When a wafer cleaner's cover shuts, this part dips from it through the deck into a guard lock, where it must hold 1,000 N upward, and it shields the deck's slot from spray of water, dilute ammonia and peroxide at up to 60 C. With heights from the deck's underside and depths from the inside of the cover's PP front wall, it meets a wall recess 38 wide, centred 2 right of slot and bolt, 12.4 high and 1 deep, from 15.3 up; a slot 26 wide, 4.3 to 15.3 deep, whose kerb is 15 high; the lock's cavity, 26 down; and a bolt 8 wide and 10 high, its axis 10 down, which slides in from the front to 14 deep and has a bevelled top for the closing tongue to push. The cover swings about an axis 332 deep and 16.5 up, and 40 are made a year.

PP is chosen for the roof because it is welded to a PP wall and stands the chemicals. It is milled from plate. The tongue is of stainless steel 316L, which stands them too, and is cut from 20 × 6 bar with its edges rounded.

The tongue is 20 × 6 and ends 24 down, 2 short of the cavity's floor. Its tip swings about 2.5 forward as it rises out of the slot, so it stands with 3.7 free in front and 1.3 behind.

The eye is 12 square. Its lower edge lies 0.7 under the bolt, so the bolt shoots freely, and 8.3 of steel remains below. Beside the eye the pull gives 1,000 / (8 × 6) = 21 MPa. PP yields at about 30 at room temperature, but at little more than half of that at 60 C, say 16, so a warm eye of PP would give way at about 8 × 6 × 16 = 770 N and miss the 1,000 N by 230. The bolt presses on the eye's lower edge with the same 21 MPa, so a wider tongue of PP wouldn't cure it. 316L yields at about 170, and is loaded most under the eye, where it bends with at most 1,000 × 12 / 4 / (6 × 8.3² / 6) = 44 MPa.

Two M3 × 30 screws from above draw the tongue up against the roof's underside, once the roof is welded. Each carries 500 N, or 100 MPa in its core, where A4-70 yields at 450. They reach 7 into the tongue and take thread lock, as warm PP creeps under their clamp. Their heads alone would press on the PP with 34 MPa, so they pull on a 316L plate 30 × 16 × 3, which spreads the load to about 2. An EPDM gasket 1 thick under the plate and a sealing washer under each head keep spray from following the screws into the slot. Tongue, roof and weld are to be proved together by a pull test at 60 C.

A roof, 30 wide and 18 high, joins tongue and wall. It covers the slot by 2 at each end and passes 0.5 above the kerb. At the wall it bends with 1,000 × 11 / (30 × 18² / 6) = 6.8 MPa. A hot-air weld holds about 0.8 of what PP does, 13 MPa at 60 C. A roof 12 high, to suit the recess of 12.4, would bend with 15 MPa, and its warm weld would give way at about 840 N. So the wall's designer is asked for a recess 18.4 high, from the same 15.3 up.

The model below shows roof, tongue, gasket and plate as fitted, joined into one solid. They are four pieces of three materials, so each is made from its own shape in the program: roof, blade, gasket and plate. The screws and their washers are bought and not drawn.

CAD program (FreeCAD, mm):

```python
"""Lock tongue. Welded to the cover's front, it dips through the deck into the lock; its roof keeps spray from the slot.

The origin is at the deck's underside, in the tongue's middle, 11 behind the inside of the cover's front wall; y runs to the rear and z up."""

import FreeCAD as App
import Part
from FreeCAD import Vector

AXIS_Y = 13  # spindle, bowl and cover lie so far behind the cabinet's middle
REBATE = 1
DECK_T = 10
DECK_LIP = 5
COVER_D = 336
COVER_T = 6
LOCK_AT = (162, -138)
BOLT = (8, 10)
BOLT_Z = -10
TONGUE, TONGUE_EYE, TONGUE_PLAY, TONGUE_ROOF = (20, 6, 24), 12, 0.7, (30, 8, 18)  # width, thickness, reach under the deck; the roof's width, overhang, height
PLATE, GASKET_T = (30, 16, 3), 1  # the plate spreads the screws' pull over the roof: width, length, thickness
SCREWS, SCREW_HOLE, SCREW_CORE = (-6, 6), 3.4, (2.5, 9.5)  # M3 x 30; the core holes' diameter and depth, tapped 8 deep


def block(x0, x1, y0, y1, z0, z1):
    return Part.makeBox(x1 - x0, y1 - y0, z1 - z0, Vector(x0, y0, z0))


def pad(w, h, r, z0, z1, at=(0, 0)):
    """A prism with round corners."""
    x, y = at
    prism = block(x - w / 2, x + w / 2, y - h / 2, y + h / 2, z0, z1)
    uprights = [e for e in prism.Edges if e.BoundBox.ZLength > (z1 - z0) / 2]
    return prism.makeFillet(r, uprights)


def bore(shape, d, z):
    """The shape with a hole for each screw, from that height up."""
    for x in SCREWS:
        shape = shape.cut(Part.makeCylinder(d / 2, 50, Vector(x, 0, z)))
    return shape


ROOF_Z = DECK_T + DECK_LIP + 0.5  # underside of the tongue's roof, from the deck's underside

(wide, thick, reach), (roof_w, overhang, roof_h) = TONGUE, TONGUE_ROOF
seat = AXIS_Y - COVER_D / 2 + COVER_T - REBATE - LOCK_AT[1]

plate_w, plate_l, plate_t = PLATE
core_d, core_deep = SCREW_CORE
gasket_z = ROOF_Z + roof_h
plate_z = gasket_z + GASKET_T

roof = bore(block(-roof_w / 2, roof_w / 2, seat, overhang, ROOF_Z, gasket_z), SCREW_HOLE, 0)  # PP
gasket = bore(pad(plate_w, plate_l, 2, gasket_z, plate_z), SCREW_HOLE, 0)  # EPDM
plate = bore(pad(plate_w, plate_l, 2, plate_z, plate_z + plate_t), SCREW_HOLE, 0)  # stainless steel 316L
blade = bore(pad(wide, thick, 1, -reach, ROOF_Z), core_d, ROOF_Z - core_deep)  # stainless steel 316L: a warm eye of PP would tear
eye = pad(TONGUE_EYE, TONGUE_EYE, 2, -thick, thick, (0, BOLT_Z - BOLT[1] / 2 - TONGUE_PLAY + TONGUE_EYE / 2))
eye = eye.rotated(Vector(0, 0, 0), Vector(1, 0, 0), 90)

blade = blade.cut(eye)

result = roof.fuse(blade).fuse(gasket).fuse(plate)  # as fitted; each piece is made from its own shape above
Part.show(result)
```
